This tube feeds a piston burette from the bottle it stands on. Quantity: 2,000 a year.

Take the bottle's underside as zero. The tube hangs from a barbed nipple whose shoulder is at 221.5 mm and whose barb points down for 8 mm. The barb is 3.9 mm across at its crest and 3.6 mm behind it. Its axis is upright, 7.8 mm from the bottle's. The bottle's inside floor is at 4 mm, and the bottle is 95 mm wide inside. A second nipple, 8 mm across, hangs 9.55 mm to one side.

The pump draws up to 3.6 mL/s. The tube must not suck air at the barb or close itself on the floor, even when hot, yet little reagent should be left below it. It is pushed on by hand after warming, and nothing else holds it.

It stands all day in acids, sodium hydroxide, iodine, silver nitrate, permanganate, bleach or ethanol, and is steamed at 121 °C.

A straight length of extruded PTFE tube, sawn square, does this job. PTFE bears every liquid named and the steam, and it can be stretched over the barb when warm.

The bore is 3.5 mm. The 3.9 mm crest stretches it by 11%, so it grips and seals without a clip. At 3.6 mL/s the liquid moves at 3,640/9.6, about 0.38 m/s. The wall is 0.75 mm, which makes the tube 5 mm across and leaves 3 mm to the second nipple.

Pushed up to the nipple's shoulder, a length of 209.5 mm puts the lower end at 12 mm, or 8 mm above the floor. At steam heat the tube grows by 209.5 x 0.00013 x 100 = 2.7 mm, so its mouth stays open. The price is the reagent below the mouth: at most 8 x 7,088 mm² = 57 mL.

The part in build123d (millimetres):

```python
"""Suction tube, on its own axis; z from its lower end, which is 12 mm above the bottle's underside."""

from build123d import *

UP = (Align.CENTER, Align.CENTER, Align.MIN)
BOTTLE_H = 225
SEAL_H = 9
SPOUT_Z = 250
SHOULDER = BOTTLE_H + SEAL_H - SPOUT_Z
BLOCK_BOTTOM = SHOULDER - 8.5
NIPPLE_HEAD = 4
DIP_D, DIP_BORE, DIP_TOP = 5, 3.5, SPOUT_Z + BLOCK_BOTTOM - NIPPLE_HEAD
SUCTION_END = 12
d = DIP_D
bore = DIP_BORE
length = DIP_TOP - SUCTION_END

with BuildPart() as tube:
    Cylinder(d / 2, length, align=UP)
    Hole(bore / 2)

result = tube.part
```
